This nut closes the bolt through the lift arm's pivot on a floor jack, and one end of the carry handle turns on it. The bolt is M12, class 8.8, tightened to 30 kN. All positions are from the outer face of a hardened washer, 13 mm bore and 24 mm outside, which the nut clamps. The bolt's end stands 14 mm beyond that face. The handle's eye is plastic, with an 18 mm bore, and occupies the space from 0.3 to 8 mm. It must swing freely after tightening and must not slip off sideways. Carrying the jack puts about 70 N on the eye. The nut is tightened with an ordinary spanner from outside and sees damp and road salt. Quantity: 20,000 a year.

One piece can be nut and bearing if a round collar comes first and the hexagon after it. The collar is 17.7 mm in diameter, 0.3 mm under the eye's bore, and 8.3 mm long. It seats on the washer before the hexagon can touch the eye, which keeps 0.3 mm free on each side. The hexagon is 19 mm across flats and 5.5 mm high; being wider than the bore, it keeps the handle on.

The clamping face is the ring between 13 and 17.7 mm, 113 mm², so 30 kN gives 265 MPa. That is high for mild steel; cold forming C10C raises its strength, and a tightening test has to confirm it. The thread runs through all 13.8 mm apart from a countersink at the outer end, more than a standard M12 nut has. The nut is cold formed, pierced, tapped and zinc plated.

CAD program (OpenSCAD, mm):

```openscad
// Collar nut. M12.

$fn = 96;

HANDLE_BORE = 18;
COLLAR_L = 8.3;
COLLAR_AF = 19;
COLLAR_HEX = 5.5;

eps = 0.01;

// With its top corners taken off at 30 degrees.
module hexagon(flats, height) {
    top = flats / 2 - 0.3;
    intersection() {
        cylinder(h = height, d = flats / cos(30), $fn = 6);
        cylinder(h = height, r1 = top + height / tan(30), r2 = top);
    }
}

// Its collar clamps a washer and carries the handle.
module collar_head() {
    cylinder(h = COLLAR_L + eps, d = HANDLE_BORE - 0.3);
    translate([0, 0, COLLAR_L])
        hexagon(COLLAR_AF, COLLAR_HEX);
}

// Through hole with a 90 degree countersink, down from z = 0.
module csk_hole(d, csk_d, depth) {
    translate([0, 0, -depth - eps])
        cylinder(h = depth + 2 * eps, d = d);
    translate([0, 0, -csk_d / 2])
        cylinder(h = csk_d / 2 + eps, r1 = 0, r2 = csk_d / 2 + eps);
}

module nut() {
    difference() {
        collar_head();
        translate([0, 0, COLLAR_L + COLLAR_HEX])
            csk_hole(12, 14, COLLAR_L + COLLAR_HEX);
    }
}

nut();
```
